This part holds down one side of a crane beam's lower flange, 102 mm wide and 9.3 thick, on a seat 220 mm wide and 381 long. Two M12 bolts, 292 mm apart, stand 70 mm from the beam's centre line and pull 29.2 kN each. Outside the flange lies a packing strip 8 mm thick, with its outer edge 110 mm from the centre line. The beam's web is 5.4 mm thick. Each bolt must put at least 15 kN on the flange so that the joint stays shut under side pulls. Rain may reach it. 2,000 are needed a year.

I treat it as a lever across the bolts. It bears on the packing's outer edge, 40 mm outside them, and on the flange's edge, 19 mm inside. The flange gets 29.2 x 40 / 59 = 19.8 kN a bolt. As the packing is 1.3 mm lower than the flange, the plate slopes 1.3 degrees.

A width of 85 mm covers the packing and laps 26 mm over the flange, well clear of the web. The length matches the seat's 381 mm.

At the bolts, bending averages 2 x 19,800 x 19 / 5,900 = 128 N/mm2 over the net width. Close to the bolts I estimate 0.7 of yield, so it is 10 mm S355. Outline and two 13.5 mm holes are laser cut, and the plate is zinc plated against rain.

The part in CadQuery (millimetres):

```python
"""Clamp plate. A lever: its outer edge bears on the packing strip, its lip on the edge of the beam's flange.

The origin is under the middle of its outer edge, 110 mm from the beam's centre line; -y points to the beam.
"""

import cadquery as cq

THICK = 10
HEAD_L, HEAD_W, CORNER_R = 381, 220, 4
BOLT_GRID, BOLT_HOLE = (292, 140), 13.5  # M12 class 8.8 at 70 Nm
CLAMP_W, BOLT_INSET = 85, (HEAD_W - BOLT_GRID[1]) / 2
width = CLAMP_W
thickness = THICK

strip = (
    cq.Workplane("XY")
    .center(0, -width / 2)
    .rect(HEAD_L, width)
    .extrude(thickness)
    .edges("|Z")
    .fillet(CORNER_R)
)
holes = (
    cq.Workplane("XY")
    .pushPoints([(-BOLT_GRID[0] / 2, -BOLT_INSET), (BOLT_GRID[0] / 2, -BOLT_INSET)])
    .circle(BOLT_HOLE / 2)
    .extrude(thickness)
)

result = strip.cut(holes)
```
